Four of the pivots in a washing vehicle's arm are alike. This is the pin for them.

- Two outer plates, each 12 mm thick and 128 mm apart inside, have 40 mm holes. The pin goes in from one side.
- Between them turns a piece 127 mm wide, bored 40 mm. It is either a cylinder's eye, bearing along its full width with up to 79 kN, or a boss with a bush at each end and up to 86 kN.
- Those bushes leave a gap from 55.5 to 96.5 mm, measured from the outer plate's outside. Grease has to get there.
- The pin must neither turn nor creep out. The near plate has an M8 thread 30 mm from the pin's axis.
- Slow swinging, in water and dust.
- 120 a year.

The cylinder's eye is the harder case. Each plate takes 39.6 kN, and with the load spread over 127 mm the pin bends with about 1.5 kN m at its middle. On 39.88 mm that is 243 MPa. Hardened 42CrMo4 carries this, and also the local peak of some 540 MPa at the grease hole.

The diameter leaves 0.12 mm in a 40 mm hole. The shank is 156 mm long, 4 mm more than the grip, with a chamfer to lead it in. A rounded relief under the head lets the grinding wheel run out.

The head is a disc 80 mm across and 6 mm thick. One M8 screw through it, 30 mm off the axis, stops both turning and creeping.

Grease enters a nipple thread M10 x 1 in the head, follows a 9 mm bore and leaves by a 4 mm cross hole 56 mm down, at the edge of the gap. The pin is turned, drilled, hardened and ground.

The part in CadQuery (millimetres):

```python
"""Boom pin."""

import math
import cadquery as cq

CLEAR = {3: 3.2, 4: 4.5, 6: 6.6, 8: 9, 10: 11, 12: 13.5, 14: 15.5, 16: 17.5}
PLATE = 12  # thickness of each outer plate
JIB_W = 128
BIG_PIN = 40
PIN_HEAD = 6
KEEPER = 10

PIN_PLAY, PIN_END, PIN_RELIEF, GREASE_DEPTH = 0.12, 4, (3.1, 1.55, 1.5), 56  # a pressed bush closes in by half of the play
WIDE_GRIP = JIB_W + 2 * PLATE

d = BIG_PIN
grip = WIDE_GRIP
outlet = -min(GREASE_DEPTH, grip / 2)

r, head, end = (d - PIN_PLAY) / 2, d / 2 + 2 * KEEPER, -grip - PIN_END
wide, deep, corner = PIN_RELIEF

piece = (
    cq.Workplane("XZ")
    .polyline([
        (0, end + 4), (2.3, end), (r - 2, end), (r, end + 2), (r, -wide), (r - deep, -wide),
        (r - deep, 0), (head, 0), (head, PIN_HEAD - 1), (head - 1, PIN_HEAD), (0, PIN_HEAD),
    ])
    .close()
    .revolve(360, (0, 0), (0, 1))
    .edges("%CIRCLE")
    .filter(lambda edge: math.isclose(edge.radius(), r - deep, abs_tol=1e-6))
    .fillet(corner)
)

# From a nipple at the head along the pin's axis, and out through its side.
piece = (
    piece.faces(">Z").workplane(origin=(0, 0, 0))
    .pushPoints([(0, 0)]).hole(9, PIN_HEAD - outlet + 4)
    .pushPoints([(0, 0)]).hole(10, 10)
    .pushPoints([(d / 2 + KEEPER, 0)]).hole(CLEAR[8], PIN_HEAD)
)
piece = piece.cut(cq.Workplane("YZ", origin=(0, 0, outlet)).circle(4 / 2).extrude(d))

result = piece
```
